Behind a cover on a robot's cast base sit the batteries that keep its position counters alive. Dust and splashes must stay out.

From the middle of the opening:
- The opening is 216 × 122 mm, in a casting face of about 260 × 158 that is left as cast.
- Four M6 screws go into the casting at (±116, ±67).
- The cover is sheet steel, 250 × 152 with 8 mm corners.
- Grease and oil mist are about, and the cover comes off whenever cells are changed.

We need 150 a year, with no budget for a cutting die.

The casting's face is rough, and thin sheet can't press it flat, so something soft has to fill the unevenness. I use 5 mm soft closed-cell nitrile sponge, which stands oil and grease and can be squeezed again after the cover has been off.

The outline follows the cover, so nothing sticks out. The window is 214 × 120 mm, 1 mm inside the opening all round, so the rubber reaches right to the opening's edge. That leaves a band 18 mm wide at the ends and 16 mm along the top and bottom.

The four screw holes are 6.6 mm and lie within the band, with about 12 mm of rubber between hole and window. The window's corners have a 10 mm radius. Such sponge often contains PVC, so it is cut from sheet with a plotter knife, not a laser; that needs no die either.

Solid NBR wouldn't keep splashes out. Along the long sides the screws are 232 mm apart, and squeezing solid NBR by only a tenth takes about 0.5 MPa, or 16 N per mm of length for both bands. That would bow the 2.66 mm cover by 12 mm, so the rubber would stay loose in the middle. The sponge needs only about 0.03 MPa to give by a quarter, or 1 N per mm for both bands, a sixteenth as much.

Each screw gets two turns after the cover touches the sponge, which leaves it 3 mm thick there. The cover then bows about 0.8 mm, and the middle is still squeezed by 1.2 mm. Screws 16 mm long reach 10 mm into the casting. Sponge this soft doesn't hold a screw tight, so they are set in a light threadlocker that a hand key can break.

CAD program (build123d, mm):

```python
"""Battery gasket."""

from collections import namedtuple
from math import asin, atan2, cos, hypot, pi, sin
from build123d import *

DRAFT = 1.5
LEAD_IN = 0.8
EDGE_BREAK = 0.5
CLEAR = {3: 3.4, 4: 4.5, 5: 5.5, 6: 6.6, 8: 9, 10: 11, 12: 13.5, 16: 17.5, 20: 22}
Z = Vector(0, 0, 1)
ROUND = "round"
Rim = namedtuple("Rim", "name plane face hole size", defaults=(False, EDGE_BREAK))


def corners(x, y, centre=(0, 0)):
    return [(centre[0] + a * x, centre[1] + b * y) for a, b in ((1, 1), (-1, 1), (-1, -1), (1, -1))]


def outline(*rows):
    """A face, counter-clockwise. A row is a corner (x, y), a rounded one (x, y, r), or a circle that it wraps (x, y, r, ROUND)."""
    wraps = [row[2] if len(row) == 4 else 0 for row in rows]
    ways = []
    for a, b, ra, rb in zip(rows, rows[1:] + rows[:1], wraps, wraps[1:] + wraps[:1]):
        ways.append(atan2(b[1] - a[1], b[0] - a[0]) - asin((rb - ra) / hypot(b[0] - a[0], b[1] - a[1])))
    bends = []
    for row, wrap, come, go in zip(rows, wraps, ways[-1:] + ways[:-1], ways):
        centre, r, turn = Vector(row[:2]), wrap, (go - come) % (2 * pi)
        if not wrap:
            turn = (turn + pi) % (2 * pi) - pi
            r = (row[2] if len(row) == 3 else 0) * (1 if turn > 0 else -1)
            centre += Vector(-sin(come + turn / 2), cos(come + turn / 2)) * (r / cos(turn / 2))
        bends.append([centre + Vector(sin(a), -cos(a)) * r for a in (come, come + turn / 2, come + turn)])
    edges = []
    for bend, following in zip(bends, bends[1:] + bends[:1]):
        if (bend[0] - bend[2]).length > 1e-6:
            edges.append(Edge.make_three_point_arc(*bend))
        edges.append(Edge.make_line(bend[2], following[0]))
    return Face(Wire(edges))


def disc(r, at=(0, 0)):
    return Face(Wire.make_circle(r, Plane(origin=(*at, 0))))


def prism(face, z0, z1, plane=Plane.XY, edge=0):
    """The face from z0 to z1 along the plane's normal, without draft; edge rounds both ends."""
    with BuildPart() as p:
        extrude(plane.offset(z0) * face, amount=z1 - z0, dir=plane.z_dir)
        if edge:
            ends = p.edges().group_by(Axis(plane.origin, plane.z_dir))
            fillet(ends[0] + ends[-1], edge)
    return p.part


def boss(face, z0, z1, edge=0, taper=DRAFT, plane=Plane.XY):
    """The face at z0, drawn out to z1 along the plane's normal with draft; edge rounds that end."""
    way, root = plane.z_dir * (1 if z1 > z0 else -1), plane.offset(z0)
    with BuildPart() as p:
        extrude(root * face, amount=abs(z1 - z0), dir=way)
        draft([f for f in p.faces() if abs(f.normal_at().dot(way)) < 0.5], Plane(root.origin, z_dir=way), taper)
        if edge:
            fillet(p.edges().group_by(Axis(root.origin, way))[-1], edge)
    return p.part


def turned(rows, plane=Plane.XY):
    """A solid of revolution about the plane's normal, from rows (diameter, z)."""
    section = Face(Wire.make_polygon([(d / 2, 0, z) for d, z in rows]))
    return plane * Solid.revolve(section, 360, Axis.Z)


def seat_cuts(seats):
    """Each seat's cut; that of a fit starts with its lead-in."""
    cuts = []
    for s in seats:
        mouth = [(0, 0), (s.d + 2 * LEAD_IN, 0), (s.d, LEAD_IN)] if s.fit else [(0, 0), (s.d, 0)]
        cuts.append(turned(mouth + [(s.d, s.depth), (0, s.depth)], Plane(s.at, z_dir=s.way)))
    return cuts


def drill_size(hole):
    """A reamed hole is drilled under its size."""
    return hole.d - (0.2 if hole.d <= 13 else 0.5) if hole.ream else hole.d


def drill_cuts(holes):
    """Each hole with the drill's point; threads are plain, at the major diameter."""
    cuts = []
    for h in holes:
        mouth = [(0, -0.3), (h.tap, -0.3), (h.tap, h.thread), (h.d, h.thread)] if h.tap else [(0, -0.3), (h.d, -0.3)]
        if h.sink:
            mouth[1:2] = [(h.sink + 0.6, -0.3), (h.tap or h.d, (h.sink - (h.tap or h.d)) / 2)]
        floor = [(h.d, h.depth), (drill_size(h), h.depth)] if h.ream else [(h.d, h.depth)]
        cuts.append(turned([*mouth, *floor, (0, h.depth + 0.3 * drill_size(h))], Plane(h.at, z_dir=h.way)))
    return cuts


def slot_face(slot):
    ends = [(way * (slot.long - slot.wide) / 2, 0, slot.wide / 2, ROUND) for way in (1, -1)]
    return Plane(slot.at, x_dir=slot.along, z_dir=slot.way), outline(*ends)


def slot_mouth(slot):
    return Rim("dowel slot", *slot_face(slot), True)


def rim_cut(rim):
    """What the chamfer takes off."""
    wider, deep = Face(rim.face.outer_wire().offset_2d(rim.size)), 2 * rim.size
    if rim.hole:
        return boss(wider, 0, deep, taper=45, plane=rim.plane)
    return prism(Face(wider.outer_wire().offset_2d(rim.size)), 0, deep, rim.plane) - boss(wider, deep, 0, taper=45, plane=rim.plane)


def machined(casting, seats, holes=(), slots=(), rims=()):
    with BuildPart() as p:
        add(casting)
        for cut in seat_cuts(seats):
            add(cut, mode=Mode.SUBTRACT)
        slotted = [prism(face, 0, slot.depth, plane) + rim_cut(slot_mouth(slot)) for slot in slots for plane, face in [slot_face(slot)]]
        if cuts := [*drill_cuts(holes), *slotted, *map(rim_cut, rims)]:
            add(cuts, mode=Mode.SUBTRACT)
    return p.part


BATTERY_SCREWS = corners(116, 67)
SHEET = 2.66
GASKET = 5  # soft closed-cell nitrile sponge, drawn free; the screws squeeze it to 3 beside them
Flat = namedtuple("Flat", "thick rows holes windows", defaults=((), ()))


def square_rows(x, y, r, at=(0, 0)):
    return [(*p, r) for p in corners(x / 2, y / 2, at)]


BATTERY_COVER = Flat(SHEET, square_rows(250, 152, 8), [(*p, CLEAR[6]) for p in BATTERY_SCREWS])
BATTERY_GASKET = Flat(GASKET, BATTERY_COVER.rows, BATTERY_COVER.holes, [square_rows(214, 120, 10)])
flat = BATTERY_GASKET
holes = ()
rims = ()

with BuildPart() as p:
    extrude(outline(*flat.rows) if isinstance(flat.rows, list) else disc(flat.rows / 2), amount=flat.thick, dir=Z)
    for cut in [*[disc(d / 2, (x, y)) for x, y, d in flat.holes], *[outline(*rows) for rows in flat.windows]]:
        extrude(cut, amount=flat.thick, dir=Z, mode=Mode.SUBTRACT)

result = machined(p.part, (), holes, rims=rims)
```
